Six of these carry the body of a finishing bowl, 30 kg empty and 56 kg full, while a motor shakes it at 28.75 Hz; the body's own bounce must stay below a quarter of that. With the bowl empty, two flat rubber seats stand 84 mm apart, each 32 mm wide and with a 25 mm plug that must be gripped, and two steel tongues 2.5 mm thick and 12 mm wide wind in from one end to hook the part 13 mm from each seat. Plan for 3,000 a year, each to last 4,000 hours in splashes of water and mild compound.

The bounce limit sets the stiffness. Wire of 3.5 mm, coiled to 31.8 mm outside with seven active turns, gives 81,500 x 3.5⁴ / (8 x 28.3³ x 7) = 9.6 N/mm. Six of them let the empty body bounce at 7.0 Hz and the full one at 5.1 Hz.

The empty body puts 49 N on each spring and shortens it by 5 mm, so an 89 mm free length gives the 84 mm between the seats. It is drawn at that fitted length. The coil's 24.8 mm bore grips the 25 mm plugs, and its outside stays on the 32 mm seats.

One closed, ground turn at each end stands flat on the rubber. Between the active turns 7.5 mm stays open, so the tongues can wind along the coil. To start them, the closed turn must be opened, since its tip lies only 0.05 mm from the next turn. A screwdriver levers it 2.5 mm open for each tongue; that takes some 90 N and puts some 300 MPa in the wire, so the turn springs back.

Under the full body the wire sees 1.18 x 8 x 92 x 28.3 / (π x 3.5³) = 182 MPa, which is modest for spring steel. Zinc plating keeps off rust, and baking afterwards drives out hydrogen.

CAD program (build123d, mm):

```python
"""Spring. A right-hand coil with one closed, ground turn at each end; its turns are drawn, since the keepers' tongues lie between them."""

from build123d import *

SPRING_D = 31.8
SPRING_WIRE = 3.5
SPRING_COILS = 7
SPRING_FITTED = 84
SPRING_END_GAP = 0.05
SPRING_PITCH = (SPRING_FITTED - 2 * (SPRING_WIRE + SPRING_END_GAP)) / SPRING_COILS

r, closed_turn = (SPRING_D - SPRING_WIRE) / 2, SPRING_WIRE + SPRING_END_GAP
with BuildPart() as part:
    with BuildLine() as path:
        Helix(closed_turn, closed_turn, r)
        Helix(SPRING_PITCH, SPRING_COILS * SPRING_PITCH, r, center=(0, 0, closed_turn))
        Helix(closed_turn, closed_turn, r, center=(0, 0, SPRING_FITTED - closed_turn))
    with BuildSketch(Plane.XZ), Locations((r, 0)):
        Circle(SPRING_WIRE / 2)
    sweep(path=path.wire(), is_frenet=True)
    split(bisect_by=Plane.XY)
    split(bisect_by=Plane.XY.offset(SPRING_FITTED), keep=Keep.BOTTOM)

result = part.part
```
